Inside each breaker pole an arc of up to 10 kA has to be drawn in, cut into short lengths and cooled. Design the plate that does this; eleven stand in a row in every pole.

Work from the middle of the plate's lower edge. Two insulating cheeks stand upright, 12.9 mm apart, 17 mm high and 1 mm thick. Behind them are the case walls, 15.2 mm apart. The cheeks can be slotted between 4 and 11 mm above the lower edge to hold the plates, without other fixings. The pitch is 1.8 mm, and at least 0.9 mm of air must stay between plates.

The arc arrives from above, in the middle. The plates see short bursts of great heat and must not rust in storage. We need 8.8 million a year.

At 8.8 million a year the plate should be one stroke of a press and nothing more than flat. Mild steel is magnetic, so it pulls the arc in; nickel plating keeps rust off.

A thickness of 0.8 mm leaves 1 mm of air at the 1.8 mm pitch. The plate fills the space between the cheeks, 12.9 mm wide and 17 mm high, so the arc finds no way round the sides.

A V-shaped notch opens upwards, about 8 mm wide at the top and 8 mm deep. Steel on both sides of the arc draws it down into the notch, away from the contacts. The corners at the top and in the notch are rounded 0.8 mm.

At each side a tab 7.08 mm high presses into its 7 mm slot. It reaches out 1 mm, flush with the cheek's outer face, so it does not touch the case.

The part in CadQuery (millimetres):

```python
"""Arc plate."""

import cadquery as cq

PLATE_T = 0.8
CHUTE_Z = (22, 39)
PLATE_HALF = 6.45
TAB_Z = (4, 11)
LINER_T = 1

high, tab = CHUTE_Z[1] - CHUTE_Z[0], PLATE_HALF + LINER_T
side = [(PLATE_HALF, 0), (PLATE_HALF, TAB_Z[0] - 0.04), (tab, TAB_Z[0] - 0.04), (tab, TAB_Z[1] + 0.04), (PLATE_HALF, TAB_Z[1] + 0.04),
        (PLATE_HALF, high), (3.5, high)]
outline = side + [(0, 7)] + [(-x, z) for x, z in reversed(side)]

result = (
    cq.Workplane("XZ")
    .polyline(outline).close()
    .extrude(PLATE_T)
    .edges("|Y")
    .filter(lambda e: abs(e.Center().x) < 0.1 or e.Center().z > high - 0.1)
    .fillet(0.8)
)
```
